Hire customers turn this screw to set where an air-driven gate stops. It goes through a cylinder's end cap. From the cap's inner face, going outward: a pocket 13 across and 2 deep, a 6.5 clearance to 4 deep, then a 1/4-28 thread to 13.4. Outside are a seal and a jam nut, which ends at 19.7.

Inside, a rubber bumper 11.3 across strikes the screw with 294 N behind it, normally 1.5 before the cap's inner face. The screw must move at least 1.5 either way from there, by screwdriver from outside. It mustn't damage the rubber, and nobody may be able to unscrew it out of a cap under pressure. It may stand up to 25 beyond the nut. The air can be damp. Make 6,000 a year.

The safety demand gives the shape: a screw with its head inside. A pad 11 across and 2 thick can't pass the thread, and it spreads the 294 N over the bumper at about 3.5 MPa. Backed out, it seats in the pocket after 1.5.

Turned from bar, such a pad would leave most of the metal as chips. At 6,000 a year it is upset from C10C wire on a header, the thread is rolled, and zinc guards it against damp air.

The thread can't be rolled right up to the pad, so 1.4 of plain shank, 5.75 across, stays there; the cap's 6.5 clearance takes it. The outer end is reduced to 5.2 so that it passes through the threads of cap and nut. Its slot, 1 wide and 1.6 deep, stays within that 2.4 long end and never cuts the thread. The screw is 31.75 long and normally stands 10.5 beyond the nut.

The model, in OpenSCAD:

```openscad
// Adjuster. z = 0 is the pad's face that the bumper strikes, normally 1.5 before the cap's inner face; +z points outward.

$fn = 96;

INCH = 25.4;
UNF_QUARTER = [6.35, INCH / 28, 5.45];  // 1/4-28, adjusters
LEAD_IN = 0.3;
SPIGOT_CHAMFER = 0.5;
ADJUSTER_L = 31.75;
ADJUSTER_END_D = 5.2;  // passes through the threads of cap and nut
ADJUSTER_END_L = 2.4;
PAD_D = 11;  // spreads the load on the bumper, and keeps the adjuster from being screwed out
PAD_T = 2;
SHANK_D = 5.75;  // left unrolled under the pad
SHANK_L = 1.4;
SLOT_W = 1;  // for a screwdriver
SLOT_DEPTH = 1.6;
eps = 0.01;

module screw() {
    pad_r = PAD_D / 2;
    shank_r = SHANK_D / 2;
    thread_r = UNF_QUARTER[0] / 2;
    end_r = ADJUSTER_END_D / 2;
    thread_top = ADJUSTER_L - ADJUSTER_END_L;

    rotate_extrude()
        polygon(concat(
            // pad
            [
                [0, 0],
                [pad_r - LEAD_IN, 0],
                [pad_r, LEAD_IN],
                [pad_r, PAD_T - LEAD_IN],
                [pad_r - LEAD_IN, PAD_T]
            ],
            // fillet between pad and shank
            [for (i = [0:12]) let (a = 270 - i * 7.5)
                [shank_r + LEAD_IN + LEAD_IN * cos(a), PAD_T + LEAD_IN + LEAD_IN * sin(a)]],
            // shank, thread and end
            [
                [shank_r, PAD_T + SHANK_L],
                [thread_r, PAD_T + SHANK_L],
                [thread_r, thread_top - SPIGOT_CHAMFER],
                [thread_r - SPIGOT_CHAMFER, thread_top],
                [end_r, thread_top],
                [end_r, ADJUSTER_L - LEAD_IN],
                [end_r - LEAD_IN, ADJUSTER_L],
                [0, ADJUSTER_L]
            ]
        ));
}

difference() {
    screw();
    // screwdriver slot
    translate([-UNF_QUARTER[0] / 2, -SLOT_W / 2, ADJUSTER_L - SLOT_DEPTH])
        cube([UNF_QUARTER[0], SLOT_W, SLOT_DEPTH + eps]);
}
```
